A robotic lawn mower, built 10,000 times a year, has a glossy white panel on the left of its shell. Datum: ground level on the centre line, midway along the shell; x left, y rearward, z up.

- The outer surface and the seam line are given by styling. The seam spans x 124 to 239, y -270 to 283 and z 166 to 258, and part of it is steep.
- Joints to the neighbours are 0.8 mm wide, half on each side of the seam.
- The ASA deck underneath lies 3 mm below the outer surface.
- The deck has six wells at (x, y) = (152, -238), (192, -160), (170, -50), (172, 70), (170, 170) and (162, 245). Their floors lie 15 mm under the outer surface (its height straight above, rounded to a whole millimetre), are 8 mm across with a 0.8 mm corner radius, and are 2.5 mm thick with a 3.3 mm hole, reached from below.
- No fastener may show.
- With the mower on its back, up to 111 N may press on it.
- Sun, rain and washing. There is no paint shop.

The panel must look good unpainted, so it is injection moulded in white ASA, which stands sunlight, in a polished tool. The deck is ASA too, so both expand at the same rate and the joints stay nearly even.

The wall is 2.5 mm. That leaves 0.5 mm over the deck: enough not to rattle, and little enough that a 111 N push soon rests on the deck instead of bending the panel.

Six hollow bosses reach down to the well floors and take 2.9 mm thread-forming screws from below. They are 5.8 mm across at the foot, so they stand flat inside the wells' corner radius. Near the skin their wall is about 2 mm, which under a plain 2.5 mm skin could show as a sink mark on the gloss: that is 80% of the panel's wall, and 60% is the usual limit. So the skin is thinned from below to 1.7 mm over a 10 mm circle round each boss, and in its bore. The skin slopes by up to about 33° there, which widens the root of the boss's wall to 2.3 mm; the largest ball that fits in where it meets the skin then shrinks from about 3 to 2.5 mm (1.7 + 2.3² / (4 x 1.7)), no thicker than the panel's wall.

The edge stands 0.4 mm inside the seam and is cut vertically. Where the panel is steep this would leave a feather edge underneath, so the underside's edge has a 0.5 mm radius.

CAD program (build123d, mm):

```python
"""Left panel."""

import math
from functools import cache
from build123d import *

SECTIONS = [
    [(228, -249, 81), (217, -262, 81), (201, -274, 81), (181, -286, 81), (156, -296, 81), (125, -305, 81), (88, -311, 81), (45, -318, 81), (0, -321, 81)],
    [(238, -236, 81), (228, -250, 91), (213, -264, 101), (194, -276, 111), (170, -288, 120), (139, -297, 127), (99, -305, 131), (51, -312, 133), (0, -316, 134)],
    [(246, -218, 81), (238, -233, 101), (226, -248, 120), (209, -262, 136), (185, -274, 148), (152, -284, 157), (109, -292, 162), (57, -297, 165), (0, -300, 166)],
    [(252, -197, 81), (247, -211, 111), (237, -225, 135), (221, -237, 152), (196, -245, 165), (161, -252, 173), (116, -258, 181), (61, -261, 185), (0, -263, 187)],
    [(257, -169, 81), (253, -180, 117), (246, -190, 146), (229, -197, 165), (204, -202, 177), (169, -207, 190), (123, -211, 201), (65, -213, 209), (0, -214, 212)],
    [(260, -133, 81), (257, -139, 120), (249, -145, 153), (235, -148, 177), (210, -150, 191), (175, -154, 208), (129, -157, 223), (68, -158, 231), (0, -158, 235)],
    [(260, -90, 81), (255, -91, 119), (247, -94, 155), (235, -96, 185), (213, -96, 206), (179, -98, 223), (133, -100, 240), (71, -101, 249), (0, -101, 253)],
    [(257, -46, 81), (252, -45, 117), (243, -45, 152), (229, -46, 185), (211, -47, 214), (180, -47, 236), (136, -49, 252), (74, -49, 260), (0, -49, 264)],
    [(254, -6, 81), (249, -9, 117), (239, -7, 149), (224, -4, 180), (206, -3, 213), (181, -4, 242), (140, -6, 258), (77, -6, 265), (0, -7, 269)],
    [(257, 27, 81), (251, 15, 122), (239, 14, 155), (223, 24, 180), (205, 32, 210), (182, 32, 242), (145, 29, 261), (81, 27, 266), (0, 26, 271)],
    [(267, 54, 81), (258, 40, 131), (246, 36, 172), (232, 45, 196), (208, 58, 214), (185, 62, 240), (152, 58, 260), (86, 54, 267), (0, 53, 271)],
    [(276, 83, 81), (269, 73, 141), (252, 71, 188), (239, 76, 216), (214, 86, 226), (189, 90, 241), (157, 84, 259), (90, 81, 266), (0, 81, 270)],
    [(273, 121, 81), (273, 118, 146), (256, 118, 197), (239, 120, 230), (213, 123, 235), (187, 123, 248), (157, 116, 259), (92, 115, 262), (0, 116, 268)],
    [(274, 161, 81), (273, 165, 145), (254, 167, 195), (238, 168, 228), (210, 166, 234), (180, 166, 251), (151, 161, 252), (88, 160, 256), (0, 162, 261)],
    [(274, 192, 81), (265, 204, 137), (248, 210, 179), (237, 211, 208), (210, 209, 219), (176, 213, 236), (137, 213, 235), (78, 215, 242), (0, 215, 246)],
    [(263, 211, 81), (251, 230, 123), (244, 243, 156), (234, 245, 176), (209, 246, 192), (175, 258, 209), (129, 265, 216), (69, 267, 224), (0, 268, 227)],
    [(255, 228, 81), (245, 248, 109), (234, 262, 129), (221, 268, 142), (200, 276, 158), (169, 291, 176), (121, 300, 189), (63, 304, 197), (0, 305, 200)],
    [(248, 245, 81), (237, 261, 94), (222, 273, 103), (204, 283, 110), (184, 296, 121), (153, 307, 133), (109, 314, 143), (56, 319, 149), (0, 319, 151)],
    [(240, 257, 81), (230, 269, 81), (212, 280, 81), (190, 295, 81), (164, 306, 81), (131, 315, 81), (93, 320, 81), (48, 324, 81), (0, 324, 81)],
]
CREASE_Z = 80
PANEL_WALL = 2.5
BOSS_SKIN, BOSS_RING = 1.7, 10  # against sink marks the skin is thinner round each boss and in its bore: its wall there, and how far across
GAP = 0.4  # from the middle of a seam to each panel
PANEL_HEEL, LONG_SEAM = 0.5, 600  # the radius under a side panel's edge; of this panel's edges, only those along its seam are longer than this
CENTRE_SEAM = [(0, -294), (45, -291), (72, -285), (88, -276), (99, -260), (109, -229), (118, -195), (129, -130), (137, -45), (140, 50), (137, 125), (130, 180), (120, 218), (111, 233), (98, 240), (52, 247), (0, 249)]
SIDE_SEAM = [(124, -250, 181), (130, -210, 198), (140, -135, 225), (147, -45, 248), (150, 50, 258), (147, 125, 256), (140, 180, 244), (132, 225, 229), (130, 255, 215), (138, 277, 198), (162, 283, 183), (194, 271, 174), (218, 255, 172), (231, 241, 177), (236, 226, 188), (236, 204, 205), (234, 176, 219), (233, 143, 225), (231, 114, 224), (232, 86, 215), (235, 62, 200), (236, 42, 186), (235, 17, 179), (236, -30, 174), (239, -95, 171), (237, -143, 168), (230, -180, 167), (218, -208, 166), (203, -230, 166), (184, -247, 166), (163, -260, 166), (144, -269, 167), (133, -270, 169), (125, -263, 175)]
WELL_DEPTH = 15
SIDE_BOSSES = [(152, -238), (192, -160), (170, -50), (172, 70), (170, 170), (162, 245)]
PILOT = {2.9: 2.3, 3.5: 2.8, 4.2: 3.4}  # holes for thread-forming screws


def whole(half):
    """A closed outline from its half on the +x side."""
    return [*half, *[(-p[0], *p[1:]) for p in half[::-1] if p[0]]]


def drawn(face, z0, z1, draft=0):
    """The face at z0, drawn to z1; it narrows on its way."""
    face = Pos(0, 0, z0) * (face if face.normal_at().Z * (z1 - z0) > 0 else -face)
    return Solid.extrude_taper(face, (0, 0, z1 - z0), draft) if draft else Solid.extrude(face, (0, 0, z1 - z0))


def turned(profile):
    return Solid.revolve(Face(Wire.make_polygon([(r, 0, z) for r, z in profile])), 360, Axis.Z)


def corners(part, turn):
    """The sharp edges of a solid: its outside (1) or inside (-1) corners."""
    sides = {}
    for face in part.faces():
        for edge in face.edges():
            sides.setdefault(edge, []).append((face.normal_at(edge @ 0.5), edge % 0.5))
    return ShapeList(edge for edge, ((first, way), *others) in sides.items() for second, _ in others if first.get_angle(second) > 30 and turn * first.cross(second).dot(way) > 0)


CUT_OUT, KEEP = Mode.SUBTRACT, Mode.INTERSECT


def faired(points):
    """Points on the smooth curve that the given ones guide, twice as close."""
    fine = [points[0]]
    for k in range(1, len(points)):
        fine += [(points[k - 1] + points[k]) / 2, (points[k - 1] + 6 * points[k] + points[k + 1]) / 8 if k < len(points) - 1 else points[k]]
    return [fine[0], *[(a + 4 * b + c) / 6 for a, b, c in zip(fine, fine[1:], fine[2:])], fine[-1]]


@cache
def skin(depth=0):
    """The shell's outer form, or what lies deeper than depth under it: a loft through the faired sections."""
    rows = [faired([Vector(p) for p in whole(row)]) for row in SECTIONS]
    rows = list(zip(*[faired(line) for line in zip(*rows)]))
    last, far = len(rows) - 1, len(rows[0]) - 1

    def sunk(i, j):
        normal = (rows[min(i + 1, last)][j] - rows[max(i - 1, 0)][j]).cross(rows[i][min(j + 1, far)] - rows[i][max(j - 1, 0)])
        if i in (0, last) and j in (0, far):
            normal = (rows[i][abs(j - 1)] - rows[abs(i - 1)][j]).cross(Vector(0, 0, 1))
        if i in (0, last) or j in (0, far):
            normal = Vector(normal.X, normal.Y)
        return rows[i][j] - normal.normalized() * math.copysign(depth, normal.dot(rows[i][j] - Vector(0, 0, CREASE_Z)))

    dome = Shell.make_loft([Wire([Edge.make_spline([sunk(i, j) for j in range(far + 1)], parameters=list(range(far + 1)))]) for i in range(last + 1)]).face()
    return Solid(Shell([dome, Face(dome.outer_wire())]))


@cache
def height(x, y):
    return max(point.Z for point, _ in skin().find_intersection_points(Axis((abs(x), y, 0), (0, 0, 1))))


def grown(points, by):
    """A closed run of plan points, counter-clockwise, moved outward."""
    points = [Vector(p.X, p.Y) for p in map(Vector, points)]
    ways = [(p - a).normalized() + (b - p).normalized() for a, p, b in zip(points[-1:] + points, points, points[1:] + points[:1])]
    return [p + Vector(w.Y, -w.X).normalized() * by for p, w in zip(points, ways)]


def spaced(points, count):
    """Evenly spaced points on the closed curve through the given ones."""
    curve = Edge.make_spline([*points, points[0]], tangents=[(Vector(points[1]) - Vector(points[-1])).normalized()] * 2, scale=False)
    return [curve @ (k / count) for k in range(count)]


def closed(points):
    ends = [(points[1] - points[-1]) / 2, (points[0] - points[-2]) / 2]
    return Wire([Edge.make_spline(points, ends, periodic=True, parameters=list(range(len(points) + 1)), scale=False)])


@cache
def seam(name):
    if name == "centre":
        return spaced(whole(CENTRE_SEAM), 100)
    dome = skin().faces().sort_by(SortBy.AREA)[-1]
    return [dome.closest_points(p)[0] for p in spaced(SIDE_SEAM[::-1], 100)]


def field(name, grow):
    """All that lies over and under a panel's outline, grown all round."""
    return drawn(Face(closed(grown(seam(name), grow))), 100, 300)


def well_floor(x, y):
    return round(height(x, y)) - WELL_DEPTH


def shell_piece(outside, inside):
    with BuildPart() as piece:
        add(inside)
        add(outside, mode=KEEP)
    return piece.part


def panel_room(bosses):
    """What lies under a panel, less its screw bosses (x, y, foot)."""
    with BuildPart() as room:
        with Locations(*bosses):
            add(turned([(0, 0), (BOSS_RING / 2 + 0.15, 0), (BOSS_RING / 2 - 0.1, 24), (0, 24)]))
        add(skin(BOSS_SKIN), mode=KEEP)
        add(skin(PANEL_WALL))
        with Locations(*bosses):
            add(turned([(PILOT[2.9] / 2 + 0.05, 0), (2.9, 0), (3.15, 24), (PILOT[2.9] / 2 - 0.2, 24)]), mode=CUT_OUT)
    return room.part


def in_wells(points):
    return [(x, y, well_floor(x, y)) for x, y in points]


@cache
def side_panel_inside():
    with BuildPart() as inside:
        add(field("side", -GAP))
        add(panel_room(in_wells(SIDE_BOSSES)), mode=CUT_OUT)
        fillet(corners(inside.part, 1).sort_by(Axis.Z).filter_by(lambda edge: edge.length > LONG_SEAM)[0], PANEL_HEEL)  # no feather edge where the panel is steep
    return inside.part


@cache
def make_left_panel():
    return shell_piece(skin(), side_panel_inside())


result = make_left_panel()
```
